This is the shin half of a hydraulic artificial knee for a 100 kg wearer, 200 a year. From the knee axis: two needle bearings, 16 mm across and 8 long, carry a thigh head 37.8 mm wide with a 1 mm washer at each side. A damper with bosses 39 mm wide hangs on two M16 × 1 pins 128 mm below, 3.1 kN on each, and leans backward as it works. An M18 × 1 pyramid stud, 9.5 mm long, enters from below and seats 180 mm down; a cross pin 4 × 28 mm, 8 mm higher, lies in a slot in its end and keeps it from turning. The straightened head lands 25.5 mm ahead of the axis with 2 kN, on a pad 35 × 10 × 3 mm. Bent by 120°, its crank lands on a second pad, 37 × 16 × 3 mm, which faces backward 22 mm below the axis. In front there must be room for a cell 18.6 × 53 mm and a board 33 × 64 mm, shut off from the damper's wet side. With covers it may be 75 mm wide and 105 deep, and it must pass ISO 10328 P5.

The loads enter at the bearings, the two pads, the damper pins and the stud, and everything between can be thin. At 200 a year I mill it from solid 7075-T6, which needs no die and is stronger than a casting.

It is a channel open to the back, 40 mm wide, so the damper goes in and swings from behind. The side walls are 8 mm thick at the bearings, with 10 mm of metal round the top and back of each bore. At the damper pins they are 6.5 mm thick and threaded, and their rear edge swells to a 12.5 mm radius round the thread. The channel narrows toward a solid foot 17 mm high, which takes the stud.

A web parts the damper from the board, 4 mm thick, and 1.5 mm where the damper's foot swings. Slots of 10 × 5 mm for leads, a small sound hole and five screw holes pass it. The head lands on a bridge 10 mm thick above the cell, with the pad sunk by half so that it can't creep out. The channel's corners have radii of 6.5 mm for a stout cutter, and the outside is painted.

The part in CadQuery (millimetres):

```python
"""Knee frame."""

import math
import cadquery as cq

M2_5 = (2.5, 0.45)
M16_FINE = (16, 1)
M18_FINE = (18, 1)
LEAD = 0.5
BOND = 0.1
SCREW_DEPTH = 5.5
COVER_GAP = 0.3
STUD_DEPTH = 10.5
CROSS_PIN_D = 4
CROSS_PIN_L = 28
CROSS_PIN_DEPTH = 8
KNEE_ROWS = [(-180, 17, 18, -18, 18, -5), (-160, 22, 23, -26, 32, -8), (-135, 26, 27, -34, 40, -15), (-105, 26, 29, -40, 42, -25), (-75, 25, 30, -42, 43, -32),
             (-45, 25, 30, -42, 43, -32), (-15, 25, 30, -42, 43, -32), (8, 25, 30, -41, 43, -32), (24, 24, 30, -37, 43, -30)]
FRAME_TOP, FRAME_BOTTOM, FRAME_BACK, HEEL_Z, CHEEK_R, SCALLOP = 23, KNEE_ROWS[0][0], 10, -168, 18, (-20, -46)
SHIELD_EDGE = [(5, 30), (12, 0), (17, -30), (21, -60), (22, -85), (21, -110), (19, -128), (13, -148), (0, -168)]
SHIELD_SEAT = -34.5
SHIELD_TIP_R = 4
CAP_SEAT, CAP_H, CAP_R = 28, 5, 8
CAP_EDGE = [(-27, 20), (16, 15), (16, -18), (-16, -122), (-27, -60)]
CAP_SCREWS = [(-16, 13), (-12, -72)]
CALF_SCREWS = [(side * x, z) for x, z in ((24.5, -88), (22.6, -143)) for side in (1, -1)]
CHANNEL_W, CHANNEL_FLOOR, CHANNEL_KINK, CHANNEL_END, CHANNEL_END_W, CORNER_R, SMALL_CORNER_R = 40, -17, -141, -163, 26, 6.5, 3.2
BRIDGE_TOP, BRIDGE_BOTTOM, BRIDGE_BACK, KNEECAP_Y = 9.5, -0.5, -19, -31.5
LEDGE_Y, LEDGE_TOP, LEDGE_END = -14.5, -8, -33
BAY_W, BAY_END, POCKET_FLOOR, POCKET_TOP = 19.6, -60, -21, -52
SWING_W, SWING_ENDS, SWING_FLOOR = 15, (-150, -118), -19.5
LEAD_HOLE_AT = (-7, -38)
FLANK_POCKET, FLANK_FLOOR = [(-17, -13), (-17, -66), (-3, -66), (8, -30), (8, -13)], 23  # under the side caps
WAY_L = 10
WAY_W = 5
WAYS = [(side * x, z, turn) for x, z, turn in ((13.5, -58, 0), (11.3, -133, 90)) for side in (1, -1)]
FLUTE_D, FLUTE_Z, FLUTE_L = 4, -100, 12  # takes the charger's lead past the damper
SOUND_AT = (16, -86)
SOUND_D = 3
SHIELD_SCREWS = [(0, SHIELD_SEAT, 3), (0, POCKET_FLOOR, -154)]
CELL_D = 18.6
PAD_T = 1.5
PAD_SQUEEZE = 0.5
CELL_Y = POCKET_FLOOR - PAD_T + PAD_SQUEEZE - CELL_D / 2
GUARD_D = 22
GUARD_WALL = 1.5
GUARD_GAP = 0.7
GUARD_SEAT_R = 2.1
GUARD_Y = CELL_Y - CELL_D / 2 - GUARD_GAP - GUARD_WALL + GUARD_D / 2
STOP_W = 35
STOP_L = 10
STOP_Y = -25.5
STOP_SUNK = 1.5
STOP_PLAY = 0.2
BUFFER_W, BUFFER_L, BUFFER_R, BUFFER_Z = 37, 16, 5, -22
BOARD_Z = -95
BOARD_HOLES = [(x, y) for y in (19, -19) for x in (-11.5, 11.5)]
SENSOR_HOLES = [(-14, 4), (-14, -6)]
BEARING_D = 16
BEARING_PRESS = 0.03
TRUNNION_Z = -128
TRUNNION_SEAT = 26.5
TRUNNION_HEAD_D = 20
LOBE_R = 12.5
LOBE_BLEND = 9
X, Y, Z = cq.Vector(1, 0, 0), cq.Vector(0, 1, 0), cq.Vector(0, 0, 1)
THROUGH = 120


def hole(body, at, along, d, depth, lead=0):
    """A flat-bottomed hole in the body, with a lead-in at its mouth."""
    at = cq.Vector(*at)
    body = body.cut(cq.Workplane(obj=cq.Solid.makeCylinder(d / 2, depth, at, along)))
    if lead:
        body = body.cut(cq.Workplane(obj=cq.Solid.makeCone(d / 2 + lead, d / 2 - lead, 2 * lead, at, along)))
    return body


def tap_drill(thread):
    return round(thread[0] - thread[1] + 0.001, 2 if thread[0] < 3 else 1)


def drill_depth(thread, depth):
    return depth + 2 * thread[1]


def tapped(body, at, along, thread, depth):
    """A tapped hole, and the room under the tap."""
    body = hole(body, at, along, thread[0], depth)
    return hole(body, at, along, tap_drill(thread), drill_depth(thread, depth))


def front_plane(y):
    """For sketches in (x, z); they extrude forward."""
    return cq.Workplane("XZ", origin=(0, y, 0))


def side_plane(x):
    """For sketches in (y, z)."""
    return cq.Workplane("YZ", origin=(x, 0, 0))


def even(rows, count):
    """Rows at even steps, on curves that pass through the given ones and never overshoot them."""
    steps = [math.hypot(b[0] - a[0], max(abs(v - u) for u, v in zip(a[1:5], b[1:5]))) for a, b in zip(rows, rows[1:])]
    rates = [[(v - u) / h for u, v in zip(a, b)] for a, b, h in zip(rows, rows[1:], steps)]
    slopes = [rates[0], *([2 * p * q / (p + q) if p * q > 0 else 0 for p, q in zip(a, b)] for a, b in zip(rates, rates[1:])), rates[-1]]
    out = []
    for i in range(count):
        s, k = i * sum(steps) / (count - 1), 0
        while k < len(steps) - 1 and s > steps[k]:
            s, k = s - steps[k], k + 1
        t, h = s / steps[k], steps[k]
        out.append([(1 + 2 * t) * (1 - t) ** 2 * a + t * (1 - t) ** 2 * h * p + t * t * (3 - 2 * t) * b + t * t * (t - 1) * h * q
                    for a, b, p, q in zip(rows[k], rows[k + 1], slopes[k], slopes[k + 1])])
    return out


def bezier(*points):
    return cq.Edge.makeBezier([cq.Vector(*point) for point in points])


def knee_section(z, crease_x, half, front, back, crease_y):
    """A keeled shin, a crease at each side of it, nearly flat flanks and a full calf."""
    edges = [bezier((-crease_x, crease_y, z), (0, 2 * front - crease_y, z), (crease_x, crease_y, z))]
    for side in (1, -1):
        edges.append(bezier((side * crease_x, crease_y, z), (side * half, crease_y / 2, z), (side * half, 0, z)))
        edges.append(bezier((side * half, 0, z), (side * half, 0.75 * back, z), (side * 0.75 * half, back, z), (0, back, z)))
    return cq.Wire.assembleEdges(edges)


def knee_skin():
    return cq.Solid.makeLoft([knee_section(*row) for row in even(KNEE_ROWS, 12)])


def frame_side():
    """The frame from the side: kneecap, round cheek, the scallop behind the knee, the seat of the calf cover and the heel."""
    # The back of a side wall swells round the trunnion pin
    blend_z = math.sqrt((LOBE_R + LOBE_BLEND) ** 2 - (FRAME_BACK + LOBE_BLEND) ** 2)
    share = LOBE_R / (LOBE_R + LOBE_BLEND)
    lobe_y, lobe_z = share * (FRAME_BACK + LOBE_BLEND), share * blend_z
    middle = CHEEK_R * math.sqrt(0.5)
    return (
        side_plane(-THROUGH)
        .moveTo(0, CHEEK_R)
        .lineTo(KNEECAP_Y, FRAME_TOP)
        .lineTo(-50, FRAME_TOP)
        .lineTo(-50, FRAME_BOTTOM - 1)
        .lineTo(50, FRAME_BOTTOM - 1)
        .lineTo(50, HEEL_Z)
        .lineTo(FRAME_BACK, HEEL_Z)
        .lineTo(FRAME_BACK, TRUNNION_Z - blend_z)
        .tangentArcPoint((lobe_y, TRUNNION_Z - lobe_z), relative=False)
        .tangentArcPoint((lobe_y, TRUNNION_Z + lobe_z), relative=False)
        .tangentArcPoint((FRAME_BACK, TRUNNION_Z + blend_z), relative=False)
        .lineTo(FRAME_BACK, SCALLOP[1])
        .lineTo(CHEEK_R, SCALLOP[0])
        .lineTo(CHEEK_R, 0)
        .threePointArc((middle, middle), (0, CHEEK_R))
        .close()
        .extrude(2 * THROUGH)
        .edges(cq.selectors.BoxSelector((-1, FRAME_BACK - 1, SCALLOP[1] - 1), (1, CHEEK_R + 1, SCALLOP[0] + 1)))
        .fillet(40)
    )


def rounded_polygon(points, radius):
    outline = cq.Wire.makePolygon([cq.Vector(*point) for point in points], close=True)
    return cq.Sketch().face(outline).vertices().fillet(radius).reset()


def channel_sketch(top):
    half = [(CHANNEL_END_W / 2, CHANNEL_END), (CHANNEL_W / 2, CHANNEL_KINK), (CHANNEL_W / 2, top)]
    return rounded_polygon([*half, *[(-x, z) for x, z in reversed(half)]], CORNER_R)


def pocket_sketch(width, low, high, radius=CORNER_R):
    return rounded_polygon([(-width / 2, low), (width / 2, low), (width / 2, high), (-width / 2, high)], radius)


def shield_sketch(high=None):
    """The leaf outline of the front cover, or the part of it below a height."""
    edge = cq.Edge.makeSpline([cq.Vector(x, z) for x, z in SHIELD_EDGE])

    def arc_centre(at):
        """The centre of the corner arc that touches the edge at this share of its length."""
        along = edge.tangentAt(at)
        return edge.positionAt(at) + cq.Vector(along.y, -along.x) * SHIELD_TIP_R

    def touch(room):
        """Where the corner arc has no room left, from the top of the edge down."""
        near, far = 0.0, 1.0
        for _ in range(50):
            at = (near + far) / 2
            if room(arc_centre(at)) > 0:
                near = at
            else:
                far = at
        return near

    def opposite(point):
        return cq.Vector(-point.x, point.y)

    start = 0.0 if high is None else touch(lambda centre: centre.y + SHIELD_TIP_R - high)
    end = touch(lambda centre: centre.x)
    right = edge.trim(edge.paramAt(start), edge.paramAt(end))
    top, bottom = right.startPoint(), right.endPoint()
    tip = cq.Vector(0, arc_centre(end).y - SHIELD_TIP_R)
    edges = [right, cq.Edge.makeThreePointArc(bottom, tip, opposite(bottom)), right.mirror("YZ")]
    if high is None:
        edges.append(cq.Edge.makeLine(opposite(top), top))
    else:
        centre = arc_centre(start)
        corner = cq.Vector(centre.x, high)
        halfway = centre + ((top - centre) + (corner - centre)).normalized() * SHIELD_TIP_R
        arc = cq.Edge.makeThreePointArc(top, halfway, corner)
        edges += [arc.mirror("YZ"), cq.Edge.makeLine(opposite(corner), corner), arc]
    return cq.Sketch().face(cq.Wire.assembleEdges(edges))


def stop_sketch(play=0):
    return pocket_sketch(STOP_W + 2 * play, STOP_Y - STOP_L / 2 - play, STOP_Y + STOP_L / 2 + play, SMALL_CORNER_R)


def buffer_sketch(play=0):
    return pocket_sketch(BUFFER_W + 2 * play, BUFFER_Z - BUFFER_L / 2 - play, BUFFER_Z + BUFFER_L / 2 + play, BUFFER_R + play)


def rear_pockets():
    """What is milled from behind, with the y of each floor: ledge, damper channel, bridge, the damper's swing and the buffer's seat. None breaks through the web"""
    top = FRAME_TOP + 2 * CORNER_R
    return [(channel_sketch(top), LEDGE_Y), (channel_sketch(LEDGE_END), CHANNEL_FLOOR), (pocket_sketch(CHANNEL_W, LEDGE_TOP, top), BRIDGE_BACK),
            (pocket_sketch(SWING_W, *SWING_ENDS), SWING_FLOOR), (buffer_sketch(STOP_PLAY), LEDGE_Y - STOP_SUNK)]


def top_pockets():
    """What is milled from above, with the z of each floor: the room for the nose and the seat of the extension stop"""
    return [(pocket_sketch(CHANNEL_W, KNEECAP_Y, LEDGE_Y, SMALL_CORNER_R), BRIDGE_TOP), (stop_sketch(STOP_PLAY), BRIDGE_TOP - STOP_SUNK)]


def bay_sketch():
    """The cell's bay, open to the front"""
    return pocket_sketch(BAY_W, BAY_END, BRIDGE_BOTTOM, SMALL_CORNER_R)


def guard_seat_sketch():
    """The two ledges that the cell's guard stands on"""
    return pocket_sketch(GUARD_D + 2 * BOND, BAY_END, BRIDGE_BOTTOM, GUARD_SEAT_R)


def front_pockets():
    """What is milled from the front, with the y of each floor"""
    return [(shield_sketch(), SHIELD_SEAT), (shield_sketch(high=POCKET_TOP), POCKET_FLOOR), (bay_sketch(), POCKET_FLOOR), (guard_seat_sketch(), GUARD_Y)]


def cap_room(side):
    """The room for a side cap, with the gap round it"""
    seat = side * CAP_SEAT
    room = side_plane(seat).polyline(CAP_EDGE[::-1]).close().offset2D(COVER_GAP, "intersection").extrude(side * CAP_H)
    for corner, radius in zip(CAP_EDGE, (CAP_R, 2 * CAP_R, 6 * CAP_R, CAP_R, 6 * CAP_R)):
        room = room.edges("|X").edges(cq.selectors.NearestToPointSelector((seat, *corner))).fillet(radius + COVER_GAP)
    return room


frame = cq.Workplane(obj=knee_skin()).intersect(frame_side())
for sketch, floor in rear_pockets():
    frame = frame.cut(front_plane(floor).placeSketch(sketch).extrude(-THROUGH))
for sketch, floor in top_pockets():
    frame = frame.cut(cq.Workplane("XY", origin=(0, 0, floor)).placeSketch(sketch).extrude(FRAME_TOP))
for sketch, floor in front_pockets():
    frame = frame.cut(front_plane(floor).placeSketch(sketch).extrude(THROUGH))

for side in (1, -1):
    seat = side * CAP_SEAT
    frame = frame.cut(cap_room(side))
    frame = hole(frame, (seat, 0, 0), X * -side, BEARING_D - BEARING_PRESS, CAP_SEAT, LEAD)
    frame = hole(frame, (side * TRUNNION_SEAT, 0, TRUNNION_Z), X * side, TRUNNION_HEAD_D + 0.5, CAP_H)
    frame = hole(frame, (side * TRUNNION_SEAT, 0, TRUNNION_Z), X * -side, M16_FINE[0], TRUNNION_SEAT)
    flank_pocket = rounded_polygon(FLANK_POCKET, SMALL_CORNER_R)
    frame = frame.cut(side_plane(side * FLANK_FLOOR).placeSketch(flank_pocket).extrude(side * CAP_SEAT))
    for at in CAP_SCREWS + (SENSOR_HOLES if side > 0 else []):
        frame = hole(frame, (seat, *at), X * -side, M2_5[0], CAP_SEAT - CHANNEL_W / 2 + 1)

# The cable ways: four in the web, one in the inner side wall
for x, z, turn in WAYS:
    frame = frame.cut(front_plane(POCKET_FLOOR).center(x, z).slot2D(WAY_L, WAY_W, turn).extrude(POCKET_FLOOR - CHANNEL_FLOOR))
frame = frame.cut(side_plane(FLANK_FLOOR).center(*LEAD_HOLE_AT).slot2D(WAY_L, WAY_W, 90).extrude(POCKET_FLOOR - CHANNEL_FLOOR))

frame = hole(frame, (SOUND_AT[0], POCKET_FLOOR, SOUND_AT[1]), Y, SOUND_D, CHANNEL_FLOOR - POCKET_FLOOR)
frame = hole(frame, (-CHANNEL_W / 2, FRAME_BACK, FLUTE_Z), Y * -1, FLUTE_D, FLUTE_L)
for at in SHIELD_SCREWS + [(x, POCKET_FLOOR, BOARD_Z + z) for x, z in BOARD_HOLES]:
    frame = tapped(frame, at, Y, M2_5, SCREW_DEPTH)
frame = tapped(frame, (0, 0, FRAME_BOTTOM), Z, M18_FINE, STUD_DEPTH)
frame = hole(frame, (CROSS_PIN_L / 2 + LEAD, 0, FRAME_BOTTOM + CROSS_PIN_DEPTH), X * -1, CROSS_PIN_D - 0.02, THROUGH)
for x, z in CALF_SCREWS:
    frame = tapped(frame, (x, FRAME_BACK, z), Y * -1, M2_5, SCREW_DEPTH)

result = frame
```
